Between the removable core of a cabinet lock and its cam, this part passes on 1.5 N m, holds the cam against a 100 N rearward pull 20 mm off the axis, and carries the sprung ball that makes the click. Depths from the lock's nose: the core ends at 17.7 in two opposite dogs, 4 mm wide, 2 long and 2.65 to 5.25 from the axis; the bore is 11.8 mm across at 17.9 and tapers 0.5° a side to a rear wall at 23.3 to 24.7 with a 9.9 mm hole; a 1.5 mm stop washer and a 2.5 mm cam, both with 7.15 mm square holes, sit from 25.0 under a 0.8 mm washer and an M4 × 8 screw. The 2.5 mm ball rests at 20.1, its centre 5.1 off the axis, on a spring 2.4 mm across and 7.2 long; 300,000 a year.

Sockets, square and shoulder all lie along one axis, so this is a zinc die casting with a single slide for the ball's pocket. Only the screw hole is drilled and tapped.

The body is about 11.6 mm across and sits in front of the rear wall, wider than its 9.9 mm hole, so the cam's pull lands on the housing. A 9.6 mm neck passes through and ends in a shoulder at 25.0 for the stop washer. Two sockets, 4.3 mm wide, take the dogs with 0.15 mm of play a side and are open outwards.

The 7 mm square ends at 28.7, 0.3 mm short of the cam's back, so the screw clamps the cam and not the square. The screw has 6.9 mm of thread.

The ball's spring is longer than the body's radius, so its 2.6 mm pocket crosses the axis to 3 mm beyond. The screw's tip stops about 0.4 mm behind it.

The model, in OpenSCAD:

```openscad
// Driver.

$fn = 96;
EPS = 0.01;

DRAFT = 0.6;
PIN_DRAFT = 1.2;
FIT_DRAFT = 0.5;
LEAD_IN = 0.3;
SLOPE = tan(DRAFT);
SEAT_Z = 1.2;
BORE_D = 12.1;
BORE_PLAY = 0.15;
FLOOR_Z = 23.3;
HEAD_D = 14.8;
CORE_D = BORE_D - BORE_PLAY;  // body, tapered like the bore
CORE_END_Z = 17.7;
DOG_GAP = 5.3;
DOG_T = 4;
DRIVER_Z = CORE_END_Z + 0.2;
SOCKET_DEPTH = 2.1;
SOCKET_PLAY = 0.3;
NECK_D = 9.6;
SQUARE = 7;
SQUARE_R = 1.2;
THREAD_D = 4;
THREAD_END_Z = 20.6;
TAP_DRILL_D = 3.3;
BALL_Z = 20.1;
BALL_POCKET_D = 2.6;
BALL_POCKET_Y = -3;
STOP_T = 1.5;
CAM_T = 2.5;
CAM_Z = 26.5;
SHOULDER_Z = CAM_Z - STOP_T;
STUB_Z = CAM_Z + CAM_T - 0.3;  // the square ends short, so the screw clamps the cam

// The radius at depth z of the bore, or of what runs in it, from its diameter at the seat.
function tapered(d, z) = d / 2 - (z - SEAT_Z) * tan(FIT_DRAFT);

module dog_sockets() {
    gap = DOG_GAP - SOCKET_PLAY;
    x = (HEAD_D + gap) / 4;
    size = [(HEAD_D - gap) / 2, DOG_T + SOCKET_PLAY];
    slope = tan(PIN_DRAFT);
    bottom = [for (s = size) s + 2 * EPS * slope];
    top = [for (s = size) s - 2 * SOCKET_DEPTH * slope];
    for (side = [-1, 1])
        translate([side * x, 0, DRIVER_Z - EPS])
            linear_extrude(height = SOCKET_DEPTH + EPS,
                           scale = [top[0] / bottom[0], top[1] / bottom[1]])
                square(bottom, center = true);
}

module ball_pocket() {
    depth = CORE_D / 2 - BALL_POCKET_Y;
    translate([0, BALL_POCKET_Y, BALL_Z])
        rotate([-90, 0, 0])
            cylinder(h = depth, r1 = BALL_POCKET_D / 2, r2 = BALL_POCKET_D / 2 + depth * SLOPE);
}

tapped = true;

module body() {
    rear = tapered(CORE_D, FLOOR_Z);
    rotate_extrude()
        polygon([
            [0, DRIVER_Z],
            [tapered(CORE_D, DRIVER_Z), DRIVER_Z],
            [tapered(CORE_D, FLOOR_Z - LEAD_IN), FLOOR_Z - LEAD_IN],
            [rear - LEAD_IN, FLOOR_Z],
            [NECK_D / 2, FLOOR_Z],
            [NECK_D / 2 - 2 * SLOPE, SHOULDER_Z],
            [0, SHOULDER_Z],
        ]);
}

// Square for stop washer and cam
module stub() {
    c = SQUARE / 2 - SQUARE_R;
    chamfer_z = STUB_Z - LEAD_IN * cos(DRAFT);
    hull()
        for (x = [-c, c], y = [-c, c])
            translate([x, y, 0])
                rotate_extrude()
                    polygon([
                        [0, SHOULDER_Z - EPS],
                        [SQUARE_R, SHOULDER_Z - EPS],
                        [SQUARE_R, SHOULDER_Z],
                        [SQUARE_R - (chamfer_z - SHOULDER_Z) * SLOPE, chamfer_z],
                        [SQUARE_R - (STUB_Z - SHOULDER_Z) * SLOPE - LEAD_IN, STUB_Z],
                        [0, STUB_Z],
                    ]);
}

module driver() {
    difference() {
        union() {
            body();
            stub();
        }
        dog_sockets();
        ball_pocket();
        if (tapped) {
            translate([0, 0, DRIVER_Z - EPS])
                cylinder(h = STUB_Z - DRIVER_Z + 2 * EPS, d = TAP_DRILL_D);
            translate([0, 0, THREAD_END_Z])
                cylinder(h = STUB_Z - THREAD_END_Z + EPS, d = THREAD_D);
        }
    }
}

driver();
```
